Forty turns of a worm must turn a work spindle once, and this wheel sits on that spindle. It carries up to 60 Nm in either direction, slowly, with daily oil.

Datum: the plane through the worm's axis, square to the spindle; forward is positive.
- Spindle: 41.98 mm seat with a shoulder at +8 mm. Its key is 12 × 8 × 28 mm, sunk 5 mm, from −22 to +6 mm. Nothing behind the wheel holds it against the shoulder.
- Worm: nitrided steel, single start, right-handed, axis 48 mm from the spindle's. Pitch diameter 25.84 mm, lead 5.51 mm, tip diameter 29.34 mm, flanks 20°.
- Room: 84 mm diameter, back to −26 mm. A clamp collar begins at +9 mm.

Our gear hobs cut only straight and helical teeth; our mills go up to five axes. Plan for 600 a year.

The centres give a pitch diameter of 96 − 25.84 = 70.16 mm, so 60 Nm puts 1,710 N on the teeth. A plain helical wheel would touch the worm at points. I throat the wheel so that it bears along a line, and mill the 40 gaps on five axes, which costs more than hobbing.

Tin bronze runs well against nitrided steel. The blank is turned from cast tube: a rim 75 mm in diameter and 16 mm wide, with a 58 mm hub reaching back to −22 mm so that the whole key is covered. The keyway is broached.

The key's straight sides carry 60 / 0.021 = 2,860 N over 16 × 3 mm, about 60 MPa. A tapped M6 hole in the hub's 8 mm wall takes a set screw, which keeps the wheel at the shoulder.

CAD program (build123d, mm):

```python
"""Worm wheel. Throated, so that the worm bears along a line."""

from dataclasses import dataclass
from math import atan, cos, degrees, hypot, pi, radians, tan
from build123d import *

CLOSE = 0.02
EDGE = 0.5
KEY_W = 5
KEY_PROUD = 2.3
RATIO = 40
WORM_M = 1.75
CENTRES = 48
WHEEL_W = 16
LEAD_ANGLE = 3.88
WHEEL_D = RATIO * WORM_M / cos(radians(LEAD_ANGLE))
WORM_D = 2 * CENTRES - WHEEL_D
LEAD = pi * WHEEL_D / RATIO
WHEEL_RIM, WHEEL_BORE, WHEEL_HUB, WHEEL_END, WHEEL_SCREW, THROAT_R = 75, 42, 58, -22, -15, WORM_D / 2 - WORM_M
WHEEL_KEY_W = 12
CUT = Mode.SUBTRACT
ALONG_Y = Rot(-90, 0, 0)


def steps(start, *lands, edge=EDGE, bore=False):
    """A turned line of (diameter, z). A land is (d, end) or, tapered, (d, d at its end, end); outer corners are chamfered."""
    way, line = (-1 if bore else 1), []
    for k, (*d, end) in enumerate(lands):
        a, b = d[0], d[-1]
        rise = way * (a - lands[k - 1][-2]) if k else 99
        fall = way * (b - lands[k + 1][0]) if k + 1 < len(lands) else 99
        c0, c1, slope = min(edge, rise / 4), min(edge, fall / 4), (b - a) / (end - start)
        line += [(a - 2 * way * c0, start), (a + slope * c0, start + c0)] if c0 > 0.1 else [(a, start)] * (abs(rise) > 1e-6)
        line += [(b - slope * c1, end - c1), (b - 2 * way * c1, end)] if c1 > 0.1 else [(b, end)]
        start = end
    return line


def bore(start, *lands, edge=EDGE):
    return steps(start, *lands, edge=edge, bore=True)


def half(line, blends=()):
    """The half section through points (diameter, z); blends are (number of the point, radius)."""
    with BuildSketch(Plane.XZ) as section:
        with BuildLine():
            Polyline([(d / 2, z) for d, z in line], close=True)
        make_face()
        for k, radius in blends:
            fillet(section.vertices().sort_by_distance((line[k][0] / 2, line[k][1], 0))[0], radius)
    return section.sketch


@dataclass
class Turned:
    """A round blank. Grooves are (d, from, to); outside threads are (d, pitch, from, to)."""
    outside: list
    inside: list = ()
    grooves: list = ()
    threads: list = ()

    def section(self):
        inside = self.inside or [(0, self.outside[0][1]), (0, self.outside[-1][1])]
        face = half(self.outside + inside[::-1])
        for d, a, b in self.grooves:
            face -= half([(d, a), (d + 12, a), (d + 12, b), (d, b)])
        return face


def rod(d, start, end, at=Location()):
    return at * Pos(0, 0, start) * Solid.make_cylinder(d / 2, end - start)


def keyway(d, width=KEY_W, proud=KEY_PROUD):
    return Pos(0, -width / 2, -300) * Solid.make_box(d / 2 + proud, width, 600)


def wheel_gap(z):
    """The tooth gap that the worm's thread rolls out in the plane z of its wheel."""
    outer, inner, flanks = WORM_D / 2 - 1.3 * WORM_M, ((WORM_D / 2 + 1.25 * WORM_M) ** 2 - z * z) ** 0.5, []
    for side in (-1, 1):
        points = []
        for u in (outer + (inner - outer) * k / 4 for k in range(5)):
            r, deep = hypot(u, z), u - WORM_D / 2
            along = side * (LEAD / 4 + CLOSE / 2 - (r - WORM_D / 2) * tan(radians(20))) - LEAD / 2 / pi * atan(z / u)
            slope = LEAD / 2 / pi * z / r**2 - side * tan(radians(20)) * u / r
            touch = -deep / slope
            points.append(Vector(deep - WHEEL_D / 2, touch, z).rotate(Axis.Z, degrees(2 * (touch - along) / WHEEL_D)))
        flanks.append(Edge.make_spline(points, parameters=list(range(5))))
    root = Edge.make_three_point_arc(flanks[0] @ 1, (flanks[0] @ 1 + flanks[1] @ 1) / 2 + Vector(0.35 * WORM_M, 0), flanks[1] @ 1)
    return Wire([*flanks, root, Edge.make_line(flanks[0] @ 0, flanks[1] @ 0)])


WHEEL = Turned(steps(WHEEL_END, (WHEEL_HUB, -WHEEL_W / 2), (WHEEL_RIM, WHEEL_W / 2), edge=0), bore(WHEEL_END, (WHEEL_BORE, WHEEL_W / 2)))

gap = Solid.make_loft([wheel_gap(k * (WHEEL_W + 1) / 6) for k in range(-3, 4)])
with BuildPart() as wheel:
    revolve(WHEEL.section())
    Torus(CENTRES, THROAT_R, mode=CUT)
    with PolarLocations(0, RATIO, 180 / RATIO):
        add(gap, mode=CUT)
    add(keyway(WHEEL_BORE, WHEEL_KEY_W, 3.3), mode=CUT)
    add(rod(6, -WHEEL_HUB, 0, Pos(0, 0, WHEEL_SCREW) * ALONG_Y), mode=CUT)

result = wheel.part
```
